A gear-cutting machine's rotary table floats on oil above this base; we build eight a year. Heights are from the floor and radii from the table's axis: twelve pads at radius 825 stand on it at 650, press down with 530 kN in all and take oil at 40 bar; a radial bearing 1,150 outside and 90 high sits from 480 up, an encoder at 360, and two worms run lengthwise at 640, 1,170 to each side of the axis, dipping in oil, with gearboxes 1,250 behind the axis and the machine's bed bolted on 1,240 in front. Each worm runs in a bracket that is screwed over a window in the base's side and sealed there, and a scavenge pump, flanged to one side at 212, draws off the oil that has run through the pads. It stands on twelve levelling wedges 72 high, and must send the chips and coolant that fall off the table's rim, 2,500 across, to front and rear without letting them into the oil; the rim's underside at 1,100 has a groove 46 wide and 40 deep round radius 1,190.

The table's accuracy depends on three seats sharing one axis: the pads' track, the radial bearing's seat and the encoder's boss. So one casting carries all three, and they are turned in one setting. It is grey iron GJL-300 from a full mould, because a lasting pattern would not pay at eight a year. A deck 50 thick lies on ribs of 40, and the foot over each wedge is 60 thick.

An oil gallery runs round the bore at radius 710, closed by a ring that is screwed in over the bearing and has an O-ring above and below the gallery; from it a sloping drilling meets an upright one under each pad, so one inlet feeds all twelve. Round the track lies a sump down to 490, open to the worms' chambers, and its overflow falls through the bearing into a well.

A lip rises 30 into the rim's groove, with 8 clear on each side, and keeps coolant out of the oil. Outside it a gutter falls from 1,020 at the sides to 800 in front and 889 behind.

CAD program (CadQuery, mm):

```python
"""Table base."""

import math
import cadquery as cq

DECK = 800  # inner floor and top of the bed ways
TIGHT = 0.03
PITCH = {8: 1.25, 10: 1.5, 12: 1.75, 16: 2, 20: 2.5, 30: 3.5, 42: 4.5}
CLEAR = {24: 26}
G14 = (13.16, 1.337)
G12 = (20.96, 1.814)
G34 = (26.44, 1.814)
PORT = {G14: (11.8, 13), G12: (19, 15), G34: (24.5, 17)}  # ISO 1179 ports: core, depth of the thread
SEAL_50 = (50, 72, 8)
PAD_H = 8  # machined pads stand so far off a cast wall
BEVEL_C = (260, 320, 150, 200, 150, 190, 50)
BEVEL_FLANGE = 20
B_TABLE = (950, 1150, 90, 0)
WEDGE_H = 72
FOOT_T = 60
BASE_HALF, BASE_NEAR, BASE_FAR, BASE_WALL, BASE_RIB = 1400, -1240, 1250, 50, 40
DRUM_OUT, DRUM_IN, DRUM_TOP, LIP_R, LIP_TOP = 1230, 1130, 1095, (1175, 1205), 1130
SUMP_FLOOR, TRACK_R, TRACK_Z, WELL_R, WELL_FLOOR, RADIAL_Z = 490, (710, 950), 650, 555, 200, 480
PADS = 12
PAD_R = 825
FEED_D = 10
FEED_SLOPE = 20
GALLERY_R = 718
GALLERY_Z = 610
GALLERY_FLANGE = 25
ENCODER_Z = 360
ENCODER_BOSS = 130
SERVICE_HALF, DRAIN_Z, ENCODER_CABLE_Z, SUPPLY_Z = 45, 212, 360, 430  # the rib that carries the drillings to the -x side
BED_HALF = 660
EAR = 130
CHIP_GUTTER_RIM, CHIP_GUTTER_RIDGE, GUTTER_LIP, FLUSH_Z = 25, 1020, (1256, 868, 889), 1055  # the gutter round the table; its far lip: y, underside, floor
INDEX_MODULE = 10
INDEX_TEETH = 220
WORM_D = 140
WORM_Z = 640
WORM_X = (INDEX_MODULE * INDEX_TEETH + WORM_D) / 2
LUG_R = 115
WINDOW_HALF = 545
BRACKET_HALF = 625
BRACKET_T = 40
DRIVE_D = 50
PX, NX, PY, NY, UP, DOWN = (1, 0, 0), (-1, 0, 0), (0, 1, 0), (0, -1, 0), (0, 0, 1), (0, 0, -1)
SIDES = (-1, 1)


def at(x, y, z, way=UP, across=None):
    """A place whose z axis points along way, and whose x axis points across."""
    return cq.Location(cq.Plane((x, y, z), across or (PY if abs(way[0]) > 0.5 else PX), way))


def radial(radius, angle, centre=(0, 0)):
    return centre[0] + radius * math.cos(math.radians(angle)), centre[1] + radius * math.sin(math.radians(angle))


def circle_of(diameter, count, z=0, start=0):
    """Places on a circle, each with its x axis outward."""
    return [cq.Location((0, 0, 0), (0, 0, 1), start + k * 360 / count) * at(diameter / 2, 0, z) for k in range(count)]


def on(frames, places):
    """Each of the places in each of the frames."""
    return [frame * place for frame in frames for place in places]


def block(x0, x1, y0, y1, z0, z1):
    centre = ((x0 + x1) / 2, (y0 + y1) / 2, (z0 + z1) / 2)
    return cq.Workplane("XY", origin=centre).box(abs(x1 - x0), abs(y1 - y0), abs(z1 - z0))


def rod(d, z0, z1, points=((0, 0),)):
    """Upright cylinders from z0 to z1."""
    return cq.Workplane("XY", origin=(0, 0, z0)).pushPoints(list(points)).circle(d / 2).extrude(z1 - z0)


def turned(points):
    """A section of (radius, height) points, revolved about z."""
    return cq.Workplane("XZ").polyline(points).close().revolve(360, (0, 0, 0), (0, 1, 0))


def ring(r0, r1, z0, z1):
    return turned([(r0, z0), (r1, z0), (r1, z1), (r0, z1)])


def holes(places, *steps):
    """Like holes. Each place lies at a mouth and points out of it; each step is a diameter and the depth it ends at."""
    points = [(0, 0)]
    for d, depth in steps:
        points += [(d / 2, points[-1][1]), (d / 2, -depth)]
    form = turned(points + [(0, points[-1][1])]).val()
    return [form.moved(place) for place in places]


def tapping(d, reach, places):
    """Blind tapped holes for screws that reach so far into them."""
    pitch = PITCH[d]
    deep = reach + math.ceil(2 * pitch)
    return holes(places, (d, deep), (round(d - pitch, 1), deep + math.ceil(3 * pitch)))


def ports(size, d, depth, places):
    """Drillings that begin with a pipe thread."""
    core, deep = PORT[size]
    return holes(places, (size[0], deep), (core, deep + math.ceil(3 * size[1])), (d, depth))


BASE_FEET = (
    [at(s * (BASE_HALF - 70), y, 0, UP, (-s, 0, 0)) for s in SIDES for y in (-1050, -350, 350, 1050)]
    + [at(x, BASE_FAR - 70, 0, UP, NY) for x in (-450, 450)]
    + [at(s * 1000, BASE_NEAR + 70, 0, UP, PY) for s in SIDES]
)
BASE_EYES = [(s * (BASE_HALF - 110), y) for s in SIDES for y in (BASE_NEAR + 120, BASE_FAR - 110)]
PAD_AT = circle_of(2 * PAD_R, PADS, TRACK_Z)
BEVEL_C_AT = [at(s * WORM_X, BASE_FAR, WORM_Z, PY, (s, 0, 0)) for s in (1, -1)]

BEARING_SEAT, BEARING_TOP = B_TABLE[1] / 2 - TIGHT, RADIAL_Z + B_TABLE[2]  # M7
BASE_SEATS = [
    (WELL_R, RADIAL_Z), (BEARING_SEAT, RADIAL_Z), (BEARING_SEAT, BEARING_TOP - 3), (BEARING_SEAT + 1, BEARING_TOP),
    (TRACK_R[0], BEARING_TOP), (TRACK_R[0], TRACK_Z - 5), (TRACK_R[0] + 2, TRACK_Z), (TRACK_R[1], TRACK_Z),
]
BASE_LIP = [(LIP_R[0], DECK + 80), (LIP_R[0], LIP_TOP), (LIP_R[1], LIP_TOP), (LIP_R[1], DRUM_TOP), (DRUM_OUT, DRUM_TOP)]
GALLERY_BACK = [radial(s * 12, 90 - FEED_SLOPE, (GALLERY_R, GALLERY_Z)) for s in SIDES]  # square to the feed drillings
GALLERY = [(TRACK_R[0] - 1, GALLERY_Z - 25), *GALLERY_BACK, (TRACK_R[0] - 1, GALLERY_Z + 16)]  # its lower flank leads the O-ring in at 20 degrees


def chip_gutter():
    """The gutter under the table's rim. From a flushed ridge at each side it falls to the bed's trough and to a lip at the far end"""
    rim, (lip, under, floor) = BASE_HALF - PAD_H, GUTTER_LIP
    above = (
        cq.Workplane("YZ", origin=(-rim, 0, 0))
        .polyline([(BASE_NEAR, DECK), (0, CHIP_GUTTER_RIDGE), (lip, floor), (lip, LIP_TOP), (BASE_NEAR, LIP_TOP)])
        .close()
        .extrude(2 * rim)
    )
    return (
        ring(LIP_R[1], rim - 1, DECK, CHIP_GUTTER_RIDGE + 1)
        .cut(above)
        .union(ring(rim - CHIP_GUTTER_RIM, rim - 1, DECK, LIP_TOP))
        .cut(block(-rim, rim, -rim, BASE_NEAR + PAD_H, DECK, LIP_TOP))
        .cut(block(-rim, rim, lip, rim, DECK, LIP_TOP))
        .cut(block(-rim, rim, BASE_FAR - PAD_H, rim, DECK, under))
    )


def shafts(d):
    """Cylinders along both worm shafts, from the middle to the far side."""
    return cq.Workplane("XZ").pushPoints([(s * WORM_X, WORM_Z) for s in SIDES]).circle(d / 2).extrude(-BASE_FAR)


def cast_feet(base):
    """A boss inside the wall over each levelling wedge, with a niche for its screw."""
    low = (True, True, False)
    boss = cq.Workplane("XY", origin=(25, 0, WEDGE_H)).box(190, 220, 270, centered=low).val()
    niche = cq.Workplane("XY", origin=(-10, 0, WEDGE_H + FOOT_T)).box(160, 150, 170, centered=low).val()
    return (
        base
        .union(cq.Compound.makeCompound([boss.moved(place) for place in BASE_FEET]))
        .cut(cq.Compound.makeCompound([niche.moved(place) for place in BASE_FEET]))
    )


def table_base_casting():
    skin, near, far = BASE_HALF - PAD_H, BASE_NEAR + PAD_H, BASE_FAR - PAD_H

    def trough(r0, r1, z):
        return [(r0, z + 15), (r0 + 15, z), (r1 - 15, z), (r1, z + 15)]

    # five by five pockets between the ribs
    x0, x1, y0, y1 = BASE_WALL - skin, skin - BASE_WALL, BASE_NEAR + 80, far - BASE_WALL
    dx, dy = (x1 - x0 + BASE_RIB) / 5, (y1 - y0 + BASE_RIB) / 5
    pockets = (
        cq.Workplane("XY", origin=((x0 + x1) / 2, (y0 + y1) / 2, WEDGE_H))
        .rarray(dx, dy, 5, 5)
        .rect(dx - BASE_RIB, dy - BASE_RIB)
        .extrude(DECK - BASE_WALL - WEDGE_H)
        .edges("|Z")
        .fillet(30)
    )
    base = (
        block(-skin, skin, near, far, WEDGE_H + PAD_H, DECK)
        .edges("|Z")
        .fillet(30)
        .cut(pockets)
        .union(rod(2 * (DRUM_IN + BASE_WALL), SUMP_FLOOR - BASE_WALL, DECK))  # sump
        .union(rod(2 * (WELL_R + 75), WELL_FLOOR - BASE_WALL, SUMP_FLOOR))  # bearing well
    )
    for s in SIDES:  # worm chambers, and the pads of the bevel gearboxes
        base = base.union(block(s * TRACK_R[1], s * BASE_HALF, -BRACKET_HALF, BRACKET_HALF, SUMP_FLOOR - BASE_WALL + 20, DECK))
        base = base.union(block(s * (WORM_X - 140), s * (WORM_X + 140), far, BASE_FAR, WORM_Z - 140, WORM_Z + 140))
    base = (
        base
        .union(shafts(150))  # shaft tunnels
        .union(block(-BED_HALF - EAR, BED_HALF + EAR, BASE_NEAR, near, WEDGE_H + PAD_H, DECK))  # pad of the bed
        .union(block(-BASE_HALF, -WELL_R, -SERVICE_HALF, SERVICE_HALF, WEDGE_H + PAD_H, SUMP_FLOOR))
        .union(block(-BASE_HALF, -TRACK_R[1], -100, 100, SUPPLY_Z - 40, SUMP_FLOOR))
        .union(rod(140, DECK + PAD_H - 130, DECK + PAD_H, BASE_EYES))
        .union(turned([(DRUM_IN, DECK), *BASE_LIP, (DRUM_OUT, DECK)]))
        .union(chip_gutter())
        .cut(turned([
            (0, ENCODER_Z), (ENCODER_BOSS, ENCODER_Z), *trough(ENCODER_BOSS, WELL_R, WELL_FLOOR), *BASE_SEATS,
            *trough(TRACK_R[1], DRUM_IN, SUMP_FLOOR), (DRUM_IN, DECK), (0, DECK),
        ]))
        .cut(rod(2 * (ENCODER_BOSS - BASE_WALL), WEDGE_H, ENCODER_Z - BASE_WALL))
    )
    for s in SIDES:
        window = block(s * 980, s * BASE_HALF, -WINDOW_HALF, WINDOW_HALF, WORM_Z - LUG_R - 5, WORM_Z + LUG_R + 5)
        base = base.cut(window.edges("|X").fillet(20))
    return cast_feet(base.cut(shafts(DRIVE_D + 14)))


def table_base_holes():
    """Oil enters under one pad, runs round the gallery and rises to each pad. It fills the worms' sump up to the drain grooves in the pads' ring, 27 above the track, and spills through the bearing into the well."""
    first, feed = PADS // 2, (PAD_R - GALLERY_R) / math.cos(math.radians(FEED_SLOPE))
    crossing, (inward, rise) = GALLERY_Z - feed * math.sin(math.radians(FEED_SLOPE)), radial(1, 180 - FEED_SLOPE)
    sump, sump_drain_y, ear = (TRACK_R[1] + DRUM_IN) / 2, 65, BED_HALF + EAR / 2

    def side(z, y=0):
        return [at(-BASE_HALF, y, z, NX)]

    return [
        # bevel gearboxes and their shaft seals
        *holes(BEVEL_C_AT, (BEVEL_C[2], 6)),
        *holes(BEVEL_C_AT, (SEAL_50[1], 7 + SEAL_50[2])),
        *tapping(12, 40 - BEVEL_FLANGE, on(BEVEL_C_AT, circle_of(BEVEL_C[1], 4, start=45))),
        # levelling wedges, bed and eye bolts
        *holes(on(BASE_FEET, [at(0, 0, WEDGE_H, DOWN)]), (CLEAR[24], FOOT_T)),
        *holes([at(s * ear, BASE_NEAR, 410, NY) for s in SIDES], (20, 1.5 * 20 + 3)),
        *tapping(30, 130 - 80, [at(s * ear, BASE_NEAR, z, NY) for s in SIDES for z in (170, 330, 490, 650)]),
        *tapping(42, math.ceil(1.6 * 42), [at(x, y, DECK + PAD_H) for x, y in BASE_EYES]),
        # pads, worm brackets, gallery, encoder and scavenge flange
        *tapping(12, 35 - 12, circle_of(2 * PAD_R, PADS, TRACK_Z, 180 / PADS)),
        *tapping(20, 75 - BRACKET_T, [
            at(s * BASE_HALF, t * (BRACKET_HALF - 40), WORM_Z + z, (s, 0, 0)) for s in SIDES for t in SIDES for z in (-100, 0, 100)
        ]),
        *tapping(16, 45 - GALLERY_FLANGE, circle_of(1250, 8, BEARING_TOP)),
        *tapping(8, 25 - 10, circle_of(180, 2, ENCODER_Z, 90)),
        *tapping(10, 35 - 15, [at(-BASE_HALF, 0, DRAIN_Z + s * 96, NX) for s in SIDES]),
        # oil feed of the pads
        *holes(PAD_AT[:first] + PAD_AT[first + 1:], (FEED_D, round(TRACK_Z - crossing) + FEED_D)),
        *holes([PAD_AT[first]], (FEED_D, TRACK_Z - SUPPLY_Z + 15)),
        *holes(on(PAD_AT, [at(GALLERY_R - PAD_R, 0, GALLERY_Z - TRACK_Z, (inward, 0, rise))]), (FEED_D, round(feed) + FEED_D)),
        # drillings to the sides
        *ports(G12, 12, BASE_HALF - PAD_R + FEED_D, side(SUPPLY_Z)),
        *holes(side(DRAIN_Z), (24, BASE_HALF - WELL_R + 30)),
        *ports(G34, 22, BASE_HALF - WELL_R + 5, side(ENCODER_CABLE_Z)),
        *ports(G14, 6, CHIP_GUTTER_RIM + 1, [at(s * (BASE_HALF - PAD_H), 0, FLUSH_Z, (s, 0, 0)) for s in SIDES]),
        *ports(G12, 16, BASE_HALF - sump + 20, side(SUPPLY_Z, sump_drain_y)),
        *holes([at(-sump, sump_drain_y, SUMP_FLOOR)], (20, SUMP_FLOOR - SUPPLY_Z + 16)),
    ]


base = table_base_casting().cut(turned(GALLERY))

result = cq.Workplane(obj=base.val().cut(*table_base_holes()).clean())
```
